An encoder's glass code disc needs a true seat on its spindle, and the same piece must back up the rear bearing against a 20 N preload spring. All positions are measured forward from the spindle's rear end. The spindle is 8.005 mm in diameter. The glass, 26 mm outside, 12 mm inside and 1 mm thick, occupies 0 to 1 mm, and a sensor reads it from the rear. A fixed plate with a 13.5 mm hole fills 2.8 to 5.8 mm. At 5.8 mm stands the bearing's inner ring, about 10.5 mm outside, whose outer ring must not be touched. It turns at 4,000 rpm at about 105 °C, and 20,000 are wanted a year.

Everything here is round and must run true, so the hub is turned from 6061-T6 bar, with the bore reamed.

The 7.97 mm bore is 0.035 mm tight on the spindle. That grip resists the 20 N spring without a screw or glue. A 10.4 mm neck runs through the fixed plate's hole with 1.5 mm of air round it and meets only the inner ring.

The glass lies against an 18 mm flange, 1.3 mm thick, which gives a broad ring for adhesive and leaves 0.5 mm to the fixed plate. Its centring seat is 11.94 mm, not 12: the hub swells when it is pressed on and again when warm, and it must not load the glass. The hub ends flush with the spindle and the glass, so nothing of it stands toward the sensor.

The model, in build123d:

```python
"""Disc hub. Pressed on flush with the encoder shaft's end, it backs the rear inner ring, which keeps the wave washer squeezed.

z runs forward and is 0 at the motor's mounting face, so the spindle's rear end is z = -264.
"""

from build123d import *

BRAKE_SEAT = -225
BRAKE_L = 17.5
PLATE_T = 4.5
ARMATURE_T = 6
DISC_T = 5
BRAKE_GAP = 0.2
DISC_Z = BRAKE_SEAT - PLATE_T
ARMATURE_Z = DISC_Z - DISC_T
POLE_Z = ARMATURE_Z - ARMATURE_T - BRAKE_GAP
BRAKE_END = POLE_Z - BRAKE_L
SMALL_BORE = 8
GLASS_ID = 12
GLASS_T = 1
GLASS_Z = BRAKE_END - 4.8


def section(profile):
    """A half section (radius, z), to be revolved about z."""
    with BuildSketch(Plane.XZ) as half:
        with BuildLine():
            Polyline(*profile, close=True)
        make_face()
    return half.sketch


SPINDLE_SHOULDER_D = 10
SPINDLE_END = GLASS_Z - GLASS_T
DISC_HUB_BORE, DISC_HUB_D = SMALL_BORE - 0.03, 18
GLASS_SEAT_D = GLASS_ID - 0.06  # pressed on and warm, the hub stays clear of the glass
DISC_HUB = [  # (radius, z), from the rear end
    (GLASS_ID / 2 - 0.3, SPINDLE_END), (GLASS_SEAT_D / 2, SPINDLE_END + 0.3), (GLASS_SEAT_D / 2, GLASS_Z), (DISC_HUB_D / 2, GLASS_Z), (DISC_HUB_D / 2, GLASS_Z + 1.3),
    (SPINDLE_SHOULDER_D / 2 + 0.2, GLASS_Z + 1.3), (SPINDLE_SHOULDER_D / 2 + 0.2, BRAKE_END),
]

with BuildPart() as hub:
    revolve(section([(DISC_HUB_BORE / 2, SPINDLE_END), *DISC_HUB, (DISC_HUB_BORE / 2, BRAKE_END)]), Axis.Z)

result = hub.part
```
